This is the arm between the shoulder and elbow of a small SCARA robot. Datum: the shoulder axis and the shoulder reducer's output face.

- The elbow axis is parallel, 225 mm away.
- Shoulder output: 54 mm diameter, facing up. Elbow output: 46 mm diameter, facing down, its face 25 mm higher. Each has eight M5 threads on a 36 mm circle, and its fixed housing starts 3 mm behind the face.
- Screws must be reachable from the side opposite each reducer.
- Covers over the screw openings: 66 mm diameter, 2 mm thick, let in flush, each on four M3 screws on a 57 mm circle. A cap on each end of the link: four M3 screws, 65 × 20 mm apart.
- Hardened stop pins: 16 mm, standing 18 mm out below, 61 mm from the shoulder; 10 mm, standing 14 mm out above, 61 mm short of the elbow.
- Loads: 55 N m peak about the shoulder; 3 kg at 400 mm; in a crash, an estimated 20 kN on the larger pin, 11 mm below the link.
- At the shoulder end, nothing may reach 64 mm from the axis.
- 300 a year, indoors.

Stiffness and two parallel seats decide this part. A hollow section of 74 × 29 mm with 8 mm broad walls gives 141,000 mm⁴, and 3 kg at the tool bends it by about 0.06 mm there. The section is constant, so it is extruded in 6063-T6 and cut to 298 mm.

Each output sinks 2 mm into its wall. That centres it, leaves 1 mm to the fixed housing and makes the link 25 + 4 = 29 mm high. A 50 mm hatch in the opposite wall lets the screws in. Each side is faced in the set-up that bores its seat, and the second set-up rests on the first face, so the axes stand parallel.

The pin holes are 27.5 mm deep, so both walls hold each pin. In the crash the lower wall carries about 35 kN on 16 × 8 mm, or 273 MPa. That is above the alloy's yield, so the seat must be inspected afterwards.

The part in build123d (millimetres):

```python
"""Inner link. A hollow profile. Each reducer is screwed to one wall, through a hatch in the other.

The shoulder axis is x = y = 0. The underside is z = 0, so the shoulder output's face lies at z = 2.
"""

import math
from build123d import *

def sin(angle):
    return math.sin(math.radians(angle))


def cos(angle):
    return math.cos(math.radians(angle))


def polar(radius, angles, x=0):
    return [(x + radius * cos(a), radius * sin(a)) for a in angles]


def circle_of(diameter, count, start=0, x=0):
    return polar(diameter / 2, [start + 360 * k / count for k in range(count)], x)


def grid(xs, ys):
    return [(x, y) for x in xs for y in ys]


INNER_REACH = 225
LEAD_IN = 0.5
PITCH = {3: 0.5, 4: 0.7, 5: 0.8, 8: 1.25}
CLEARANCE = {3: 3.4, 4: 4.5, 5: 5.5, 8: 9}
THREAD_DEPTH = {3: 7, 4: 8.5, 5: 10, 8: 13}
SIZE_20 = dict(output=54, body=70, flange=90, top=20, foot=29, circle=80, hole=5, angles=range(0, 360, 45), teeth=50.8)
ADAPTER_ANGLES = [quarter + side for quarter in range(0, 360, 90) for side in (-22.5, 22.5)]
SIZE_17 = dict(output=46, body=62, flange=79, top=28, foot=38, circle=71, hole=4, angles=ADAPTER_ANGLES, teeth=43.2)
OUTPUT_SINK = 2
OUTPUT_SCREWS = circle_of(36, 8, 22.5)
LINK_W = 74
LINK_H = 29
LINK_R = 3.5
LINK_FROM = -39
LINK_TO = 259
CHAMBER_W, LINK_WALL, CHAMBER_R = 52, 8, 4
FLUTE_Z, FLUTE_W, FLUTE_DEPTH = 17, 1.6, 0.6
ACCESS_D, COVER_D, COVER_T = 50, 66, 2
COVER_SEAT_D = COVER_D + 0.5
COVER_SCREWS = circle_of(57, 4, 45)
CAP_SCREWS = grid((-32.5, 32.5), (-10, 10))
SHOULDER_BUMPER = dict(x=61, d=28, across=42, h=18, pin=16)
ELBOW_BUMPER = dict(x=INNER_REACH - 61, d=16, across=16, h=14, pin=10)
PIN_HOLE_DEPTH = 27.5
PIN_PRESS = 0.03
DOWN = (Align.CENTER, Align.CENTER, Align.MAX)
FLIP = Rot(180, 0, 0)


def level(z, up=True):
    """The place from which holes go down, or up, at this height."""
    return Pos(0, 0, z) if up else Pos(0, 0, z) * FLIP


def holes(points, z, diameter, depth, up=True, on=Location()):
    with Locations(*[on * Pos(x, y) * level(z, up) for x, y in points]):
        Cylinder(diameter / 2, depth, align=DOWN, mode=Mode.SUBTRACT)


def tapped_holes(points, z, size, depth=None, up=True, on=Location()):
    """Blind threads, drilled two pitches deeper than they are tapped."""
    depth = depth or THREAD_DEPTH[size]
    holes(points, z, size, depth, up, on)
    holes(points, z, size - PITCH[size], depth + 2 * PITCH[size], up, on)


def lead_in(x, z, diameter, up=True):
    with Locations(Pos(x, 0) * level(z, up)):
        Cone(diameter / 2, diameter / 2 + LEAD_IN, LEAD_IN, align=DOWN, mode=Mode.SUBTRACT)


LINK_ENDS = [Plane(origin=(x, 0, LINK_H / 2), x_dir=(0, way, 0), z_dir=(way, 0, 0)).location for x, way in ((LINK_FROM, -1), (LINK_TO, 1))]


def link_section(stock=0):
    """As extruded; stock is added on both broad faces."""
    with BuildSketch() as section:
        RectangleRounded(LINK_W, LINK_H, LINK_R)
        Rectangle(LINK_W - 2 * LINK_R, LINK_H + 2 * stock)
        RectangleRounded(CHAMBER_W, LINK_H - 2 * LINK_WALL, CHAMBER_R, mode=Mode.SUBTRACT)
        with Locations(*[(side * (LINK_W + FLUTE_W - 2 * FLUTE_DEPTH) / 2, FLUTE_Z - LINK_H / 2) for side in (-1, 1)]):
            Circle(FLUTE_W / 2, mode=Mode.SUBTRACT)
    return section.sketch


with BuildPart() as link:
    extrude(LINK_ENDS[1] * link_section(), LINK_FROM - LINK_TO)
    for x, size, seat, hatch in ((0, SIZE_20, 0, LINK_H), (INNER_REACH, SIZE_17, LINK_H, 0)):
        at, seat_up = Pos(x, 0), seat > 0
        holes([(x, 0)], seat, size["output"], OUTPUT_SINK, seat_up)
        lead_in(x, seat, size["output"], seat_up)
        holes(OUTPUT_SCREWS, seat, CLEARANCE[5], LINK_WALL, seat_up, at)
        holes([(x, 0)], hatch, ACCESS_D, LINK_WALL + CHAMBER_R / 2, not seat_up)
        holes([(x, 0)], hatch, COVER_SEAT_D, COVER_T, not seat_up)
        holes(COVER_SCREWS, hatch, 3, LINK_WALL, not seat_up, at)
    for size, z in ((SHOULDER_BUMPER, 0), (ELBOW_BUMPER, LINK_H)):
        holes([(size["x"], 0)], z, size["pin"] - PIN_PRESS, PIN_HOLE_DEPTH, z > 0)
    for end in LINK_ENDS:
        tapped_holes(CAP_SCREWS, 0, 3, on=end)

result = link.part
```
